An upright post stands on a crossbar in the frame of a test stand, and this part ties the two together at the front, where their faces are flush. Both are 50 mm square slotted profile for M6 slot nuts. Taking the crossbar's lower edge as zero, its two horizontal slots lie at 12.5 and 37.5 mm. The post starts at 50 mm, and its two vertical slots run 12.5 mm either side of its middle. The post's weight passes straight into the crossbar. What remains is a push of about 150 N, forward or back, at the post's foot when the mechanism on it is blocked. The stand works in damp chamber air, and 45 of these joints are made a year.

The two faces are flush, so a flat plate does it. I laser-cut it from 5 mm 6061 sheet, 50 mm wide like the profiles and 100 mm high, so that it covers 50 mm of each.

Eight 6.6 mm holes sit on a 25 mm grid, 12.5 mm from the edges. The lower four meet the crossbar's slots and the upper four the post's. Two rows on each bar stop either from turning.

The 150 N acts across the plate. From the joint to the nearest screws is 12.5 mm, so the bending there is 1.9 N m. Beside two holes it acts on 36.8 × 5² / 6 = 153 mm³, which gives 12 MPa. The corners are rounded by 2 mm, and the plate is tumbled and anodised against the damp.

CAD program (build123d, mm):

```python
"""Foot plate."""

from functools import cache
from build123d import *

BAR, GRID = 50, 25
HALF, SLOT_AT = BAR / 2, GRID / 2
PLATE_T = 5
CUT = Mode.SUBTRACT
CLEAR = {3: 3.4, 4: 4.5, 5: 5.5, 6: 6.6, 8: 9}


def grid_of(xs, ys):
    return [(x, y) for x in xs for y in ys]


def both(value):
    return (-value, value)


def flat_plate(xs, ys, thickness, holes=(), d=CLEAR[6], corner=2):
    with BuildSketch() as outline:
        with Locations((sum(xs) / 2, sum(ys) / 2)):
            RectangleRounded(xs[1] - xs[0], ys[1] - ys[0], corner)
        for hole in holes:
            with Locations(hole):
                Circle(d / 2, mode=CUT)
    extrude(outline.sketch, thickness)


def plate_holes(rows):
    return grid_of(both(SLOT_AT), [SLOT_AT + GRID * row for row in range(rows)])


@cache
def make_joining_plate(rows):
    with BuildPart() as plate:
        flat_plate(both(HALF), (0, GRID * rows), PLATE_T, plate_holes(rows))
    return plate.part


result = make_joining_plate(4)
```
